Each of a transport vehicle's four castors bolts up against a pad, which joins it to the 10 mm thick upright plate of a suspension lever. From the swivel axis, the castor's 77 x 67 mm top plate has M8 holes at ±30.75 mm lengthwise and ±25.75 mm across. The lever's edge stands on the pad's upper face. On two castors it runs lengthwise, 6 mm off the axis, and touches for about 80 mm; on the other two it runs across, through the axis.

The screws go in from above and have 13 mm heads. The wheel pushes up with as much as 1,500 N, 30 mm from the axis in any direction. With 200 vehicles a year, that makes 800 pads, all alike.

One pad has to suit both lever directions, so it is a plain rectangle with the castor's four holes and nothing that gives it a hand. It is laser-cut from mild steel, which welds to the lever's edge.

The worst bending comes when the wheel trails away from the offset lever: 1,500 N at 30 + 6 = 36 mm. Over 80 mm of contact, a thickness of 8 mm gives 54,000/(80 x 8²/6) = 63 MPa, which mild steel carries easily.

At 86 x 76 mm the pad reaches 4.5 mm past the castor's plate all round and leaves 12.25 mm from each hole's centre to the edge. The 9 mm holes give the M8 screws normal clearance. Their heads stay 8 mm clear of the lever at its closest, which leaves room for the weld. The corners have an 8 mm radius.

The model, in OpenSCAD:

```openscad
// Castor pad.

$fn = 96;

clear_m8 = 9.0;

pad_l = 86;
pad_w = 76;
pad_t = 8;
castor_x = 30.75;
castor_y = 25.75;

eps = 0.01;

// The corners of a rectangle about the origin.
function four(x, y) = [[x, y], [-x, y], [-x, -y], [x, -y]];

castor_holes = four(castor_x, castor_y);

// Holes straight through a plate.
module holes(points, d, t) {
    for (p = points)
        translate([p[0], p[1], -eps])
            cylinder(d = d, h = t + 2 * eps);
}

module rounded_rectangle(l, w, r) {
    offset(r = r)
        square([l - 2 * r, w - 2 * r], center = true);
}

module pad() {
    difference() {
        linear_extrude(height = pad_t)
            rounded_rectangle(pad_l, pad_w, pad_t);
        holes(castor_holes, clear_m8, pad_t);
    }
}

pad();
```
